You're designing the inner half of a slider that runs under two puzzle pieces. Everything is measured from the puzzle's middle, z outward, with the cut in the x-z plane.

The pieces' floors have their undersides at radius 35, from 2.1 mm outward on both sides of the cut. Leave 0.2 mm to run. Openings in the shell start 6.1 mm from the cut and must stay clear. Other parts pass below radius 31.2.

The outer half comes down between the floors as a stem. It ends at radius 34.3 in a round-ended face, 6.4 mm along x and 3.7 mm across, with a 1.45 mm hole up its axis. The two halves may be pulled apart with 105 N, and they are joined from the middle's side.

In line with yours, 18° away each way, are feet whose sides lie 4.6 mm from cuts crossing ours at 63.4°. They mustn't touch yours. Make 600,000 a year, without mould slides.

The hole in the stem suits a 1.7 × 6 mm thread-forming screw, driven from the middle. Its head sits in a 3.5 mm counterbore, with 1 mm of plastic between it and the stem's end. That leaves 5 mm of thread in the stem, and 105 / (π × 1.7 × 5) = 3.9 MPa.

The foot is a curved PC plate from radius 32 to 34.8. It reaches 4.6 mm to each side of the cut, so it bears under both floors and stays out of the openings.

Driving the screw tries to turn the foot. A recess 0.5 mm deep takes the stem's end with 0.05 mm a side. The stem's straight flanks are 2.7 mm long, so the foot can still turn by 0.05 / 1.35, about 2°. For that reason its ends stop 1 mm short of the neighbouring feet.

It is injection moulded in many cavities. The core forms the screw's seat and the other half the recess, all along the pull.

CAD program (CadQuery, mm):

```python
"""Link foot."""

from math import atan, degrees, radians, tan
import cadquery as cq

NEXT_FACE = degrees(atan(2))
STEP = 72  # one move
PLAY = 0.2
DRAFT = 0.5
ROOM = 62  # reaches past every piece
STEM_SIDE = 1.9
RAIL_FRONT = STEM_SIDE + PLAY
RAIL_BACK = RAIL_FRONT + 1.1
HOOK_FRONT = RAIL_BACK + PLAY
SLIDER_SIDE = HOOK_FRONT + 1.2
SHARP_ROUND = 0.5  # on acute and on obtuse corners
CAVITY, FOOT_TOP = 32, 34.8
RAIL_TOP = 39.5
HEAD_UNDER = RAIL_TOP + PLAY
LINK_STEM = 6.5
KEY_DEPTH = 0.5
SEAT_WALL = 1
KEY_FIT, FOOT_GAP = 0.05, 1  # feet stay apart when their screws have turned them against their keys
STEM_ROOT, STEM_END = HEAD_UNDER + 0.5, FOOT_TOP - KEY_DEPTH
SCREW_SEAT = STEM_END - SEAT_WALL
CLEARANCE = 2
COUNTERBORE = 3.5
STUD_TIP = 29.2


def ball(radius):
    """A sphere about the puzzle's middle, its seam turned away from the piece."""
    return cq.Workplane("XY").sphere(radius).rotate((0, 0, 0), (0, 1, 0), 90)


def link_plate(under, top, gap):
    """A link's curved plate: its ends lie parallel to the two cuts that cross its ring."""
    bottom = under - 3
    bottom_side = SLIDER_SIDE - (top - bottom) * tan(radians(DRAFT))
    plate = (
        cq.Workplane("YZ")
        .polyline([(-SLIDER_SIDE, top), (-bottom_side, bottom), (bottom_side, bottom), (SLIDER_SIDE, top)])
        .close()
        .extrude(ROOM / 2, both=True)
    )
    for side in (1, -1):
        beyond = (
            cq.Workplane("XZ")
            .workplane(offset=SLIDER_SIDE + gap)
            .rect(2 * ROOM, 2 * ROOM)
            .extrude(-ROOM)
            .rotate((0, 0, 0), (0, 0, 1), -side * NEXT_FACE)
            .rotate((0, 0, 0), (0, 1, 0), side * STEP / 4)
        )
        plate = plate.cut(beyond)
    plate = plate.edges("not(<Z or >Z)").fillet(SHARP_ROUND)
    return plate.intersect(ball(top)).cut(ball(under))


def link_stem(over=0):
    return (
        cq.Workplane("XY", origin=(0, 0, STEM_ROOT))
        .slot2D(LINK_STEM + 2 * over, 2 * (STEM_SIDE + over))
        .extrude(STEM_END - STEM_ROOT, taper=DRAFT)
    )


def foot(plate, stem):
    """A slider's inner half, keyed to the end of the stem."""
    tip = cq.Workplane("XY", origin=(0, 0, STUD_TIP))
    counterbore = tip.circle(COUNTERBORE / 2).extrude(SCREW_SEAT - STUD_TIP)
    clearance = tip.circle(CLEARANCE / 2).extrude(STEM_ROOT - STUD_TIP)
    return plate.cut(stem(KEY_FIT)).cut(counterbore).cut(clearance)


result = foot(link_plate(CAVITY, FOOT_TOP, FOOT_GAP), link_stem)
```
